- Function: one of two equal halves that form the sealed case of a 45 kW converter and carry off its heat.
- Datum: y = 0 on the plane where the halves meet, x from the middle, z = 0 on the lower end plate.
- Three power stages, each 85 mm wide, bear on this half at y = 52, centred on x = -86, 0 and 86. Each has M5 threads at z = 56 and 208.
- End plates lie at z = 0 and 216.5. They are 288 mm wide, with M5 screws at x = ±136, y = 38.
- Two fans above, side by side in x, blow air down the outside of both halves, along z: 220 m³/h for each half, in free air.
- Heat: 3% loss, so 0.7 kW for this half. The case may run 50 K above the air.
- Room: 146 mm each way in x, and 78 mm in y before the next converter.
- Rain and hose spray; all seams are bedded in sealant.
- 240 a year.

0.7 kW at less than 50 K needs a lot of surface in the 26 mm outside the stage faces. I skive 114 fins, 0.4 mm thick, 22 high and 2.5 apart, over 130 mm of length: 114 × 2 × 22 × 130 mm² = 0.65 m². They are cooler toward their tips, and so work at 88%. At an assumed 36 W/m²K, still to be measured, the case runs 700 / (0.65 × 36 × 0.88) = 34 K above the air between them. That air, 220 m³/h at most, itself warms by 10 K on its way down, so the lower end of the case comes to 34 + 10 = 44 K. At 3.5 apart there is room for only 82 fins, with 0.47 m²: that gives 47 + 10 = 57 K, and misses the limit by 7 K. The fans blow less against the fins than in free air, so their flow is to be measured too: the limit leaves 50 - 34 = 16 K for the air to warm by, which takes 220 × 10 / 16 = 140 m³/h. Fins this thin can't be extruded.

The rest is constant along z, so it is a 6063 section sawn to 216.5 mm. Skiving takes the fins out of the base: at 2.5 apart, 0.4 × 22 / 2.5 = 3.5 mm of it. So the base is extruded 5.5 mm thick, and milled to 2 mm beyond the fins. Finished, the base is 2 mm thick and lies flat on the stages. Side walls of 2.8 mm widen to 4.8 at the seam to give the sealant a land. Bosses in the section take M5 threads, 12 mm deep, at both ends.

The fins stop 11 mm short of both rows of stage screws, so heads and key have room. Their tips end at y = 76, inside the limit.

The model, in CadQuery:

```python
"""Converter sink."""

import cadquery as cq

PACK_W = 288
PLATE_T = 3
SINK_L = 216.5
SINK_Y = (52, 54)
SINK_WALL = 2.8
SINK_THREAD = 12
SEAM = 0.1
FINS, FIN_PITCH, FIN_T, FIN_H, FIN_Z, SINK_BOSS = 114, 2.5, 0.4, 22, (67, 197), 11  # skived fins, between the two rows of the stages' screws
PACK_SCREWS = [(x, y) for x in (-136, 136) for y in (-38, 38)]
STAGE_X = (-86, 0, 86)
STAGE_HOLES = (59, 211)
PITCH = {3: 0.5, 4: 0.7, 5: 0.8, 6: 1, 8: 1.25, 10: 1.5, 12: 1.75, 20: 2.5}
CLEAR = {3: 3.4, 4: 4.5, 5: 5.5, 6: 6.6, 8: 9}


def mirrored(half):
    return half + [(-a, b) for a, b in half[::-1]]


def tapped(body, z, way, points, size, depth):
    """A blind thread; the tap drill goes three pitches further."""
    return (
        body.copyWorkplane(cq.Workplane("XY", origin=(0, 0, z)))
        .pushPoints(points)
        .circle(size / 2)
        .cutBlind(way * depth)
        .pushPoints(points)
        .circle((size - PITCH[size]) / 2)
        .cutBlind(way * (depth + 3 * PITCH[size]))
    )


def sink_section():
    """Half of the case, without its fins: a base, and two walls with a lip at the seam and a boss for the end plates' screws."""
    half, (inner, outer), (x, y) = PACK_W / 2, SINK_Y, PACK_SCREWS[-1]
    wall, r = half - SINK_WALL, SINK_BOSS / 2
    return mirrored([(half, outer), (half, SEAM / 2), (wall - 2, SEAM / 2), (wall - 2, 4), (wall, 6), (wall, y - r), (x - r, y - r), (x - r, y + r), (wall, y + r), (wall, inner)])


fins = (
    cq.Workplane("XY", origin=(0, SINK_Y[1], FIN_Z[0]))
    .rarray(FIN_PITCH, 1, FINS, 1)
    .box(FIN_T, FIN_H, FIN_Z[1] - FIN_Z[0], centered=(True, False, False))
)
sink = cq.Workplane("XY").polyline(sink_section()).close().extrude(SINK_L).union(fins)

screws = [(x, y) for x, y in PACK_SCREWS if y > 0]
for z, way in ((0, 1), (SINK_L, -1)):
    sink = tapped(sink, z, way, screws, 5, SINK_THREAD)

sink = (
    sink.copyWorkplane(cq.Workplane("XZ", origin=(0, SINK_Y[1], 0)))
    .pushPoints([(x, z - PLATE_T) for x in STAGE_X for z in STAGE_HOLES])
    .circle(CLEAR[5] / 2)
    .cutBlind(SINK_Y[1] - SINK_Y[0])
)

result = sink
```
